Datum: x rearward from the body's front sheet, y right from the centre plane, z up from the road.

- Function: the right half of the cover round a delivery vehicle's steering drive.
- The other half meets it at y = 0. It must come off sideways with the drive in place.
- Front sheet at x = 0, its top edge rounded 65 mm up to z = 834. M5 screws come through from behind at y = 112, z = 520 and 720.
- Also on the front sheet: a stop button, a switch and a socket at y = 185, z = 700, 600 and 530. They reach in to y = 165, and up to 26 mm forward.
- On the roof: a 1.5 mm sealing strip that carries the lid's hinges. It lies beside the half from x = 86 (y = 94 outward), and behind it from x = 104.5.
- Below: another cover, ending at z = 471.5.
- Above: a plate with its underside at z = 842, its front edge at x = −234, its side at y = 88 and its corners rounded 10 mm, and an M4 screw at x = −215, y = 68. Steel arms inside carry the plate and what stands on it.
- Steering shaft: 32 mm, at x = −129 where z = 472, top leaning back 16°. From z = 512 up it runs in a 56 mm tube, and the drive round it is up to 95 mm across. A brake cable rises beside it, in the left half only.
- Headlamp: M22, facing forward at y = 50, z = 790.
- Rain, sun and hands; 50 per year.

The arms carry the weight above, so this is only a shell. PA12 printed in powder needs no tool at 50 a year and allows bosses and undercuts; it is then painted. The wall is 3 mm.

The half is 370 mm high and stops 0.15 mm short of the centre plane, so two halves close with a 0.3 mm joint. Its side stands at y = 110, which leaves ample room round the drive.

Over the roof the half ends at x = 85. If it ran on to x = 104, the sealing strip would stop it after 1 mm, and it couldn't come off the finished vehicle. So it comes 30 mm sideways, past the shaft and 5 mm short of the switches, and off forward. The last 19 mm is a separate end piece for both halves, which stays on the vehicle and closes the 8 mm between roof and plate. It is asked of the plate's designer: from x = 85.3 to 104, with a 3 mm wall at its sides and rear, and hung from the plate by two M3 screws.

Over the last 40 mm the side flares out by 20 mm to meet the front sheet. This flare is solid, and holds the two M5 inserts outside the hollow. A small block at the top takes the M4 insert.

The top is open, for the plate to cover. Its front edge lies 4 mm behind the face of the front wall, so a wall of 3 mm would leave a slot of 1 mm, and of 3 mm at the corner, where rain runs in. The front wall is therefore 10 mm thick over its top 10 mm, which brings 6 mm of it under the plate, and 2 mm at the corner. A 3 mm floor closes the bottom, with a 64 mm opening round the shaft and its tube, and a 72 mm one overlapping it. The shaft's axis passes just ahead of the floor, whose front edge is at x = −120, so the openings also cut the foot of the front wall, up to about z = 530. The 72 mm one passes the brake cable in the left half; here it only comes of the mirroring. The headlamp has a 22.3 mm hole.

The part in FreeCAD (millimetres):

```python
"""Right column. Here the front sheet is at x = -810; y and z are the brief's."""

import math
import FreeCAD as App
import Part
from FreeCAD import Vector


def sin(degrees):
    return math.sin(math.radians(degrees))


def cos(degrees):
    return math.cos(math.radians(degrees))


def both(points):
    """Each point, and its mirror image in the second coordinate."""
    return [(a, s * b) for a, b in points for s in SIDES]


SIDES = (-1, 1)  # left, right
INSERT = {3: 5, 4: 6, 5: 8}  # lengths of the heat-set inserts
TYRE_R = 176
WHEELBASE = 1070
RAKE, LEAD = 16, 44  # the axle stands LEAD ahead of the steering axis, which leaves 5 mm of trail
HALF = 248  # the frame's half width
HEAD_R = 28
BELL_LOW = 459
SHEET = 2
SKIN_Y = HALF + SHEET  # the plane of the side panels' rims
BODY = (-810, 232, 112, 834)  # front, rear, bottom, top
BODY_R = (65, 90, 70, 70)  # top front, bottom front, bottom rear, top rear
SEAM_X = -709
COLUMN_Y, COLUMN_REAR = 110, SEAM_X + 3
COLUMN_X, COLUMN_KNEE, COLUMN_KNEE_R, COLUMN_LOW, COLUMN_TOP, NOSE_LOW = -1048, 728, 130, 472, 842, 213
COLUMN_CHAMFER = [(COLUMN_Y, 798), (COLUMN_Y - 7, 817), (COLUMN_Y - 22, COLUMN_TOP)]
COLUMN_EDGE, FLARE_L, FLARE_W, FLARE_TOP, SHELL = 9, 40, 20, 790, 3
COLUMN_END = SEAM_X - 16  # short of the sealing strip; a separate end piece under the plate goes on to COLUMN_REAR
COLUMN_LIP = 10  # thickness and height of the front wall's top, which reaches under the plate
COLUMN_SCREWS = both([(520, 112), (720, 112)])
HEADLAMP_Y, HEADLAMP_Z = 50, 790
TOP_SCREWS = both([(-1025, 68)])
PANEL_HOLE = 22.3
UP = Vector(0, 0, 1)
FORE = Vector(-1, 0, 0)
AFT = Vector(1, 0, 0)


def prism(points, way):
    """Extrudes the polygon through the points."""
    return Part.Face(Part.makePolygon(points + points[:1])).extrude(way)


def block(x0, x1, y0, y1, z0, z1):
    return Part.makeBox(x1 - x0, y1 - y0, z1 - z0, Vector(x0, y0, z0))


def drill(place, way, d, depth):
    """A hole that enters at the place, against the direction way."""
    return Part.makeCylinder(d / 2, depth, place, way * -1)


def insert_hole(place, way, d):
    return drill(place, way, d + 1, INSERT[d] + 2.5)


FORK = App.Placement(
    Vector(-WHEELBASE + LEAD * cos(RAKE), 0, TYRE_R - LEAD * sin(RAKE)),
    App.Rotation(Vector(0, 1, 0), RAKE),
)


def prow(wall=0.0):
    """The side view that column and nose share, at full width."""
    shift = wall * math.hypot(1, (BODY[0] - COLUMN_X) / (COLUMN_KNEE - NOSE_LOW))
    knee = COLUMN_KNEE + (shift - wall) * (COLUMN_KNEE - NOSE_LOW) / (BODY[0] - COLUMN_X)
    side = [
        (COLUMN_X + wall, COLUMN_TOP + 5),
        (COLUMN_X + wall, knee),
        (BODY[0] + shift, NOSE_LOW),
        (COLUMN_REAR - wall, NOSE_LOW),
        (COLUMN_REAR - wall, COLUMN_TOP + 5),
    ]
    y = COLUMN_Y - wall
    p = prism([Vector(x, -y, z) for x, z in side], Vector(0, 2 * y, 0))
    corner = Vector(COLUMN_X + wall, 0, knee)
    return p.makeFillet(COLUMN_KNEE_R - wall, [e for e in p.Edges if e.CenterOfMass.distanceToPoint(corner) < 0.01])


def prow_body(wall=0.0):
    """The prow above the column's floor, with rounded edges and chamfered top."""
    p = prow(wall)
    edges = [
        e for e in p.Edges
        if abs(e.CenterOfMass.y) > 1 and e.CenterOfMass.x < BODY[0] and NOSE_LOW < e.CenterOfMass.z < COLUMN_TOP
    ]
    p = p.makeFillet(COLUMN_EDGE - wall, edges)
    half = [(COLUMN_Y + 5, COLUMN_LOW + wall), (COLUMN_Y + 5, COLUMN_CHAMFER[0][1] - 14), *COLUMN_CHAMFER[1:]]
    half = [(y - 1.2 * wall, z + (z == COLUMN_TOP) * bool(wall)) for y, z in half]
    section = half + [(-y, z) for y, z in half[::-1]]
    return p.common(prism([Vector(COLUMN_X - 5, y, z) for y, z in section], Vector(5 - COLUMN_X, 0, 0)))


def body_room():
    p = block(BODY[0], 0, -SKIN_Y, SKIN_Y, 0, BODY[3])
    corner = Vector(BODY[0], 0, BODY[3])
    return p.makeFillet(BODY_R[0], [e for e in p.Edges if e.CenterOfMass.distanceToPoint(corner) < 0.01])


def make_flare():
    start = Vector(BODY[0] - FLARE_L, -COLUMN_Y, COLUMN_LOW)
    end = Vector(BODY[0], -COLUMN_Y - FLARE_W, COLUMN_LOW)
    r = (FLARE_L ** 2 + FLARE_W ** 2) / (2 * FLARE_W)
    a = math.atan2(FLARE_W, FLARE_L)  # half the arc's angle
    middle = start + Vector(r * math.sin(a), -r * (1 - math.cos(a)), 0)
    arc = Part.Arc(start, middle, end).toShape()
    rest = Part.makePolygon([
        end,
        Vector(BODY[0] + 10, -COLUMN_Y - FLARE_W, COLUMN_LOW),
        Vector(BODY[0] + 10, 2 - COLUMN_Y, COLUMN_LOW),
        Vector(BODY[0] - FLARE_L, 2 - COLUMN_Y, COLUMN_LOW),
        start,
    ])
    return Part.Face(Part.Wire([arc] + rest.Edges)).extrude(UP * (FLARE_TOP - COLUMN_LOW))


BOWDEN_WAY, BOWDEN_WAY_D = (22, -24), 72  # beside the steerer, where the brake cable swings with the fork, in the left half only
HEADLAMPS = [Vector(COLUMN_X, s * HEADLAMP_Y, HEADLAMP_Z) for s in SIDES]


def make_left_column():
    room = prow_body(SHELL).cut(
        block(COLUMN_X, COLUMN_X + COLUMN_LIP, -COLUMN_Y, COLUMN_Y, COLUMN_TOP - COLUMN_LIP, COLUMN_TOP + 5)
    )
    p = prow_body().fuse(make_flare()).removeSplitter().cut(room)

    # Bosses, the headlamp's hole, and the ways for steerer and brake cable
    bosses = [block(BODY[0] - 16, BODY[0], 1 - COLUMN_Y, y + 9, z - 10, z + 10) for z, y in COLUMN_SCREWS[::2]]
    x, y = TOP_SCREWS[0]
    bosses.append(block(COLUMN_X + 1, x + 7, y - 7, y + 7, COLUMN_TOP - 12, COLUMN_TOP))
    for boss in bosses:
        p = p.fuse(boss)
    p = p.removeSplitter()

    steerer = FORK.Rotation.multVec(UP)
    cuts = [
        body_room(),
        block(COLUMN_END, 0, -SKIN_Y, SKIN_Y, COLUMN_LOW - 5, COLUMN_TOP + 5),
        drill(FORK.multVec(Vector(0, 0, BELL_LOW - 30)), steerer, 2 * HEAD_R + 8, 140),
        drill(FORK.multVec(Vector(*BOWDEN_WAY, BELL_LOW - 30)), steerer, BOWDEN_WAY_D, 140),
        drill(HEADLAMPS[0], FORE, PANEL_HOLE, SHELL),
        *[insert_hole(Vector(BODY[0], y, z), AFT, 5) for z, y in COLUMN_SCREWS[::2]],
        insert_hole(Vector(*TOP_SCREWS[0], COLUMN_TOP), UP, 4),
        block(COLUMN_X - 5, 0, -0.15, SKIN_Y, COLUMN_LOW - 5, COLUMN_TOP + 5),
    ]
    for tool in cuts:
        p = p.cut(tool)
    return p.removeSplitter()


def make_right_column():
    return make_left_column().mirror(Vector(0, 0, 0), Vector(0, 1, 0))


result = make_right_column()
Part.show(result)
```
